- Two of these hang the fuselage pod of a 29 kg aeroplane from its wing.
- Datum: the main spar's axis for x, the wing's flat underside for z.
- Main spar: 35 mm tube at z = 22. Rear spar: 15 mm tube at x = -150, z = 13. Both run square to the block and are bonded in.
- Pod brackets: tapped M6, tops at z = -1.4, bolts at x = 29 and x = -168. The M6 x 20 cap screws go in from above.
- Between block and bracket lie the wing skin, 0.5 mm with a 19 mm hole at each bolt, and the pod's deck, which is open there.
- Room: the wing is 58 mm deep at the main spar and at least 30 at the rear one.
- Load: at 3.8 g up to 540 N down on the front bolt.
- 60 a year.

The load has to go from bolt to spar through metal, because thin plastic under a bolt creeps and the joint goes slack. So a 14 mm wide pad at each bolt reaches down through the skin to z = -1.4 and meets the bracket directly. With the plate 12 mm thick, the pad's diagonal is 18.4 mm and passes the 19 mm hole.

A flat profile holds both spars and both bolts, so the block is laser-cut from plate. The bores are then drilled to 35.25 and 15.25, which leaves a bond line. The bolt holes, 6.6 mm, are drilled on edge.

The wall beside the main spar is 3.4 mm. If it alone took the front bolt's 540 N, 9.7 mm off its middle, it would bend at 5.2 N m / 22.8 mm3 = 230 MPa, plus 13 in tension. That is too near the yield of 6061, so I use 7075-T6. Between the spars the beam's top slopes down from z = 18 to z = 9.

CAD program (CadQuery, mm):

```python
"""Spar block. x = 0 lies 60 mm ahead of the main spar's axis; y is the height over the wing's underside, and z runs through the plate."""

import cadquery as cq

GLUE = 0.1  # bond line
PLY_THICK = 6
SKIN = 0.5
SPAR_X = -60
SPAR_Z = 22
SPAR_D = 35
REAR_X = -210
REAR_Z = 13
REAR_D = 15
BLOCK_T = 12
BLOCK_H = 9
BLOCK_RING = 3.5
BLOCK_EAR = 7
BLOCK_ROOT = 18
BLOCK_WAIST = 9
BLOCK_REACH = 29
WING_BOLT_HOLE = 6.6
POD_WALL = 1.3
BOW_X = (572, -207)
REAR_FRAME_X = BOW_X[1] - PLY_THICK / 2
MAIN_FRAME_X = -13
BRACKET_BOLT = 18


def rounded(corners, thick):
    """An outline from corners with their radii."""
    plate = cq.Workplane("XY").polyline([corner[:2] for corner in corners]).close().extrude(thick)
    for x, y, r in corners:
        if r:
            plate = plate.edges(cq.selectors.NearestToPointSelector((x, y, thick / 2))).fillet(r)
    return plate


POD_BOLT_XS = (MAIN_FRAME_X - BRACKET_BOLT, REAR_FRAME_X - BRACKET_BOLT)
BLOCK_FOOT, BLOCK_PAD = SKIN + GLUE, -POD_WALL - GLUE
BLOCK_BORES = [(SPAR_X, SPAR_Z, SPAR_D + 0.25), (REAR_X, REAR_Z, REAR_D + 0.25)]
bolts = POD_BOLT_XS
hole = WING_BOLT_HOLE
top = SPAR_Z + SPAR_D / 2 + BLOCK_RING

main, rear = SPAR_D / 2 + BLOCK_RING, REAR_D / 2 + BLOCK_RING
crown, back = main - 1 - (top - SPAR_Z - main), min(bolts) - BLOCK_EAR
block = rounded(
    [
        (SPAR_X + main, BLOCK_FOOT, 0),
        (SPAR_X + main, top, crown),
        (SPAR_X - main, top, crown),
        (SPAR_X - main, BLOCK_ROOT, 3),
        (SPAR_X - BLOCK_REACH - BLOCK_EAR, BLOCK_ROOT, 0),
        (REAR_X + rear, BLOCK_WAIST, 3),
        (REAR_X + rear, REAR_Z + rear, rear - 1),
        (REAR_X - rear, REAR_Z + rear, rear - 1),
        (REAR_X - rear, BLOCK_H, 1.5),
        (back, BLOCK_H, 0),
        (back, BLOCK_FOOT, 0),
    ],
    BLOCK_T,
)
pads = (
    cq.Workplane("XY")
    .pushPoints([(x, BLOCK_PAD) for x in bolts])
    .box(2 * BLOCK_EAR, BLOCK_H - BLOCK_PAD, BLOCK_T, centered=(True, False, False))
)
foot = cq.Workplane("XY", origin=(SPAR_X, BLOCK_FOOT, 0)).box(
    max(bolts[0] - SPAR_X, main), BLOCK_H - BLOCK_FOOT, BLOCK_T, centered=False
)
block = block.union(foot).union(pads)

for x, z, d in BLOCK_BORES:
    block = block.cut(cq.Workplane("XY").center(x, z).circle(d / 2).extrude(BLOCK_T))

bolt_holes = (
    cq.Workplane("XZ", origin=(0, BLOCK_PAD, BLOCK_T / 2))
    .pushPoints([(x, 0) for x in bolts])
    .circle(hole / 2)
    .extrude(-top)
)

result = block.cut(bolt_holes)
```
